Wanted, 1,000,000 times a year: the winding that trips a 10 A DC breaker magnetically, with about 1,200 ampere-turns at 115 A, and that carries the load current all the rest of the time at a cost of no more than 0.5 W. It slips over a 7.6 mm plastic tube and fits between two insulating washers 15.9 mm apart, in a steel frame whose back is 6.6 mm behind the axis. Both ends must point forward, one on each side of the tube, and reach far enough for a 1.7 mm copper braid to be welded to each before the group goes into its case; neighbouring turns must not touch metal to metal.

1,200 ampere-turns at 115 A means ten to eleven turns, and the height between the washers then decides the wire. I wind 10.5 turns of enamelled 1.3 mm copper at a pitch of 1.38 mm. That stands 15.8 mm tall and fills the 15.9 mm.

The half turn has a purpose: it brings the second end out on the other side of the tube, pointing forward like the first. After a whole number of turns it would leave toward the frame's back.

The inside is 7.8 mm, an easy slip over the tube. The outside is 10.4 mm, which leaves 1.4 mm to the steel behind. The straight ends run 6.5 mm forward from the axis, which is only 1.3 mm past the front of the winding. So each braid is laid along the outer flank of its end and welded there, over the last 3 mm, which stand clear of the turns and are bared of enamel first.

The wire is 0.31 m long with 1.33 mm² of section: 0.0172 x 0.31 / 1.33 = 4 mΩ, or 0.4 W at 10 A. That is for copper at 20 °C; warm from the load it takes more, and stays within the 0.5 W up to about 80 °C. Whether it stays below that in the closed case is still open, and must be measured on a breaker that carries 10 A until it gets no warmer. The pitch leaves 0.08 mm between bare turns, and the enamel fits into that.

CAD program (build123d, mm):

```python
"""Coil."""

from math import cos, radians, sin
from build123d import *

def polar(centre, radius, angle):
    return centre[0] + radius * cos(radians(angle)), centre[1] + radius * sin(radians(angle))


COIL_R = 4.55
COIL_LEAD = 6.5
COIL_WIRE, COIL_PITCH, COIL_TURNS = 1.3, 1.38, 10.5  # both leads point forward (-X), the lower one at +Y


def wound(wire, radius, pitch, start, angle, legs):
    """A left-hand winding up Z from the bearing start, with a straight leg at each end."""
    steps, rise, end = round(angle / 180), pitch * angle / 360, start - angle
    with BuildPart() as winding:
        with BuildLine() as path:
            half = Helix(pitch, rise / steps, radius, lefthand=True, mode=Mode.PRIVATE)
            turns = [Pos(Z=rise * n / steps) * Rot(Z=start - angle * n / steps) * half for n in range(steps)]
            lead = TangentArc(turns[0] @ 0, polar(polar((0, 0), radius, start), legs[0], start + 90), tangent=-(turns[0] % 0))
            add(turns)
            TangentArc(turns[-1] @ 1, (*polar(polar((0, 0), radius, end), legs[1], end - 90), rise), tangent=turns[-1] % 1)
        with BuildSketch(Plane(lead @ 1, z_dir=lead % 1)):
            Circle(wire / 2)
        sweep(path=path.wire(), is_frenet=True)
    return winding.part


COIL = dict(wire=COIL_WIRE, radius=COIL_R, pitch=COIL_PITCH, start=90, angle=360 * COIL_TURNS, legs=(COIL_LEAD, COIL_LEAD))

result = wound(**COIL)
```
